A toy's hind foot has a wheel that may only roll forward, and this catch drops into its ratchet to stop it turning back, even while the foot is being flung backwards. It swings on a fixed post that tapers from 2.0 to 1.85 mm, with 5.4 mm between the faces at its ends; from the post, the wheel's axle is 5.9 mm ahead and 8.4 mm below, and the ratchet's 11 teeth, with radial faces between 2.7 and 3.6 mm radius, lie within 1.2 mm of the middle of that gap. Up to 48 N comes from a tooth, there is dust but no grease, and left and right feet together take 200,000 a year.

A spring this small would be fiddly to fit by hand 200,000 times a year, so gravity does the work. The arm reaches forward and down from the post, and its own weight lays the tip in the teeth.

That alone would fail in the kick: the foot jerks back, the arm lags forward and swings out of the ratchet. So I add a lobe above the pivot, 3 mm wide and reaching 5 mm from the post's axis. It lags too, but from the other side of the pivot, and presses the tip in. It is 4 mm thick against the arm's 1.8, so it outweighs the arm.

The tip is 1.2 mm wide and covers 0.73 mm of the tooth, but its end leans about 17° to the tooth's radial face, so at first only the tooth's outer edge touches it. Acetal yields at about 65 MPa, so 48 N crushes that contact until it is 48 / (65 × 1.8) = 0.41 mm wide, which takes a dent of 0.41 × tan 17° = 0.13 mm. That width lies within the 0.73 mm, so the tip still holds, but a hard push will mark it. Acetal also slides on the post dry. The hub is 5 mm long with a 2.1 mm bore, which keeps the arm from tilting off the teeth. The piece is the same on both faces, so one mould serves both feet.

CAD program (build123d, mm):

```python
"""Pawl. About its pivot; its weight lays its tip in the ratchet. The lobe lags behind the kicking foot, and so presses the tip in."""

import math
from build123d import *

DRAFT = 1
HIP = (-50, 41.5)
PEG_BOSS = 4
WHEEL_D = 15
WHEEL_AT = (1, WHEEL_D / 2 - HIP[1])
RATCHET = (11, 2.7, 3.6, 70)
PAWL_ARM, PAWL_T, PAWL_HUB = (10.3, 125), 1.8, 5
PAWL_WEIGHT, PAWL_WEIGHT_D, PAWL_WEIGHT_T = (3.5, 65), 3, 4  # a lobe above the pawl's pivot
PIN_BORE = 2.1


def polar(at, length, angle):
    return (at[0] + length * math.cos(math.radians(angle)), at[1] + length * math.sin(math.radians(angle)))


PAWL_AT = polar(WHEEL_AT, *PAWL_ARM)
SUB = Mode.SUBTRACT

(teeth, root, tip, start), (far, way) = RATCHET, PAWL_WEIGHT
wheel = (WHEEL_AT[0] - PAWL_AT[0], WHEEL_AT[1] - PAWL_AT[1])
with BuildPart() as pawl:
    with BuildSketch():
        Polygon((-0.6, -0.8), polar(wheel, root + 0.17, start + 11), polar(wheel, tip + 0.4, start + 5), (1.2, 1.4), align=None)
    extrude(amount=PAWL_T / 2, both=True)
    with BuildSketch():
        SlotCenterPoint(polar((0, 0), far / 2, way), (0, 0), PAWL_WEIGHT_D)
    extrude(amount=PAWL_WEIGHT_T / 2, both=True, taper=DRAFT)
    Cylinder(PEG_BOSS / 2, PAWL_HUB)
    Cylinder(PIN_BORE / 2, PAWL_HUB, mode=SUB)

result = pawl.part
```
